Rotating disc under a small robot arm, ±120°, in sand. One a year. Datum: upper face, on the axis; x along the arm.

- Load: 1.3 kg, tilting moment 2.2 N m.
- Bearing below: outer ring 116 mm, 110.4 mm inside, top at -11.5, to be clamped into a 130 mm retainer, top at -10.4, by four M3 from below, radius 61.5, at 45°.
- Fixed parts between 86 and 104 mm diameter reach up to -5.9.
- Drive: two M3 pins at (0, ±16), on an underside at -4. It turns within 41 mm diameter.
- On top: two bars, M3 at x -24 and 14, y ±12, screwed from below; M3 threads at (61, 0), (-39, -53.8) and (-25, -53.8).
- 15-pin socket at (-38.5, 0), screws 25 apart.
- Its fifteen wires, 1.3 mm thick at most, wind up in a fixed 86 mm bore with its floor at -17, in bends of 7 mm radius or more. One M3 wire clamp beside the socket; its nose, 10.8 mm from its screw, must lie by a wall, so that it can't turn.

The disc must run true to its bearing and give threads to loaded screws, so I turn it from 6061 bar, mill and drill it, and anodise it black.

It is 150 mm across, so it overhangs the retainer and sheds sand. The rim is 10 mm thick, which gives the M3 threads 6.8 mm of depth. Inside 111.5 mm it thins to a 4 mm web, which clears the fixed parts by 1.9 mm. Pockets 7 mm deep under the rim save weight, and stop short of every thread.

A boss 1.5 mm high enters the retainer and centres it. It presses on the bearing's ring while 0.4 mm is still open between disc and retainer, so the screws always clamp the ring.

A drum, 47 mm outside, reaches down to 0.5 mm above the floor. It keeps the wires off the drive, and leaves 19.5 mm to the wall. Two layers of wire then bend at 9.1 and 7.8 mm radius.

The part in OpenSCAD (millimetres):

```openscad
// Turntable.

$fn = 96;

eps = 0.01;
BOTH = [1, -1];
SHEET = 2;  // thickness of the sheets under the floor
CLEAR = 3.4;  // clearance holes
PITCH = 0.5;
CORE = 2.5;  // tap drills
THREAD = 3;
LEAD_IN = 0.4;
EDGE_BREAK = 0.3;
CHASSIS_TOP = 182;
BASE_LOW = CHASSIS_TOP + SHEET;
BASE_TOP = BASE_LOW + SHEET;
TURRET_CAMERA_X = 61;
DISC_D = 150;
DISC_T = 10;
DISC_TOP = 215;
DISC_WEB = 4;
SLEW_D = 116;
DISC_BOSS = SLEW_D - 0.05;  // the boss centres the retainer, and clamps the outer ring
DISC_BOSS_H = 1.5;
DISC_POCKET = 111.5;
RELIEF_R = 65.5;  // pockets under the rim save weight
RELIEF_W = 14;
RELIEF_DEPTH = 7;
RELIEFS = [[10, 35], [55, 125], [145, 215], [255, 305], [325, 350]];  // from and to which angle: the threads lie between them
RETAINER_R = 61.5;
YAW_HORN_R = 16;
ARM_SOCKET_X = -38.5;
SOCKET_WINDOW = [11.4, 19.6];
SOCKET_CORNER_R = 3;
JACK_PITCH = 25;
BAR_W = 10;
BAR_T = 6;
BAR_XS = [-24, 14];
BAR_SCREW = 12;
LOOP_DRUM_D = 47;  // the drum shuts in the drive, and runs just over the floor
LOOP_DRUM_BORE = 43.4;
LOOP_GAP = 0.5;
LOOP_FLOOR = 12;
CLAMP_NOSE = 10.8;
TURNING_CLAMP_AT = 245;
TURNING_CLAMP_R = LOOP_DRUM_D / 2 + 0.2 + CLAMP_NOSE;
SHOULDER_H = 18;
SPRING_R = 12;
SPRING_PITCH = 2.6;
SPRING_SLANT = 45;
SPRING_BEND = 4.4;
SPRING_FROM = 43.2;
SPRING_TURNS = 8 - SPRING_SLANT / 360;
SPRING_TO = SPRING_FROM + SPRING_TURNS * SPRING_PITCH;
SPRING_FOOT = (SHOULDER_H - BAR_T / 2 + SPRING_R * sin(SPRING_SLANT)) / cos(SPRING_SLANT);
ANCHOR_SCREWS = [[-7, 0], [7, 0]];

function polar(radius, angle) = radius * [cos(angle), sin(angle)];
function circle_of(radius, count, start = 0) =
    [for (k = [0 : count - 1]) polar(radius, start + 360 * k / count)];
function shifted(points, by) = [for (p = points) p + by];

RETAINER_HOLES = circle_of(RETAINER_R, 4, 45);
TURRET_PINS = circle_of(YAW_HORN_R, 2, 90);
TURNING_CLAMP_HOLE = polar(TURNING_CLAMP_R, TURNING_CLAMP_AT);
JACK_HOLES = [for (y = BOTH) [0, y * JACK_PITCH / 2]];
BAR_HOLES = [for (x = BAR_XS, y = BOTH) [x, y * BAR_SCREW]];
SPRING_HEEL_X = -SPRING_R * cos(SPRING_SLANT) - sin(SPRING_SLANT) * SPRING_FOOT;
ANCHOR_AT = [SPRING_HEEL_X, SPRING_BEND + 0.5 + BAR_W / 2 - SPRING_TO];

DISC_THREAD = 6.8;
LOOP_DRUM_END = BASE_TOP + LOOP_FLOOR + LOOP_GAP - DISC_TOP;

DISC_HOLES = concat(BAR_HOLES, shifted(JACK_HOLES, [ARM_SOCKET_X, 0]), [TURNING_CLAMP_HOLE]);
DISC_THREADS = concat(shifted(ANCHOR_SCREWS, ANCHOR_AT), [[TURRET_CAMERA_X, 0]]);

low = -DISC_T - DISC_BOSS_H;

// The room that a drill leaves below z = 0, with its point, and with its thread at the major diameter.
module tapped(depth) {
    drilled = depth + 3 * PITCH;
    rotate_extrude()
        polygon([
            [0, eps],
            [0, -drilled - CORE / 2 / tan(59)],
            [CORE / 2, -drilled],
            [CORE / 2, -depth],
            [THREAD / 2, -depth],
            [THREAD / 2, eps]
        ]);
}

module through_holes(points, diameter) {
    for (p = points)
        translate([p.x, p.y, LOOP_DRUM_END - eps])
            cylinder(d = diameter, h = -LOOP_DRUM_END + 2 * eps);
}

module socket_window() {
    translate([ARM_SOCKET_X, 0])
        offset(r = SOCKET_CORNER_R)
            square(SOCKET_WINDOW - 2 * [SOCKET_CORNER_R, SOCKET_CORNER_R], center = true);
}

module slot_arc(radius, width, start, end) {
    polygon(concat(
        [for (a = [start : end]) polar(radius + width / 2, a)],
        [for (a = [end : -1 : start]) polar(radius - width / 2, a)]
    ));
    for (a = [start, end])
        rotate(a)
            translate([radius, 0])
                circle(d = width);
}

module disc_body() {
    rotate_extrude($fn = 288)
        polygon([
            [0, 0],
            [DISC_D / 2 - LEAD_IN, 0],
            [DISC_D / 2, -LEAD_IN],
            [DISC_D / 2, -DISC_T + LEAD_IN],
            [DISC_D / 2 - LEAD_IN, -DISC_T],
            [DISC_BOSS / 2, -DISC_T],
            [DISC_BOSS / 2, low + EDGE_BREAK],
            [DISC_BOSS / 2 - EDGE_BREAK, low],
            [DISC_POCKET / 2, low],
            [DISC_POCKET / 2, -DISC_WEB],
            // the drum that the wires wind on
            [LOOP_DRUM_D / 2, -DISC_WEB],
            [LOOP_DRUM_D / 2, LOOP_DRUM_END + EDGE_BREAK],
            [LOOP_DRUM_D / 2 - EDGE_BREAK, LOOP_DRUM_END],
            [LOOP_DRUM_BORE / 2 + LEAD_IN, LOOP_DRUM_END],
            [LOOP_DRUM_BORE / 2, LOOP_DRUM_END + LEAD_IN],
            [LOOP_DRUM_BORE / 2, -DISC_WEB],
            [0, -DISC_WEB]
        ]);
}

difference() {
    disc_body();

    translate([0, 0, -DISC_T - eps])
        linear_extrude(RELIEF_DEPTH + eps)
            for (r = RELIEFS)
                slot_arc(RELIEF_R, RELIEF_W, r[0], r[1]);

    translate([0, 0, -DISC_WEB - eps])
        linear_extrude(DISC_WEB + 2 * eps)
            socket_window();

    through_holes(DISC_HOLES, CLEAR);
    through_holes(TURRET_PINS, 3);

    for (p = DISC_THREADS)
        translate([p.x, p.y, 0])
            tapped(DISC_THREAD);
    for (p = RETAINER_HOLES)
        translate([p.x, p.y, -DISC_T])
            rotate([180, 0, 0])
                tapped(DISC_THREAD);
}
```
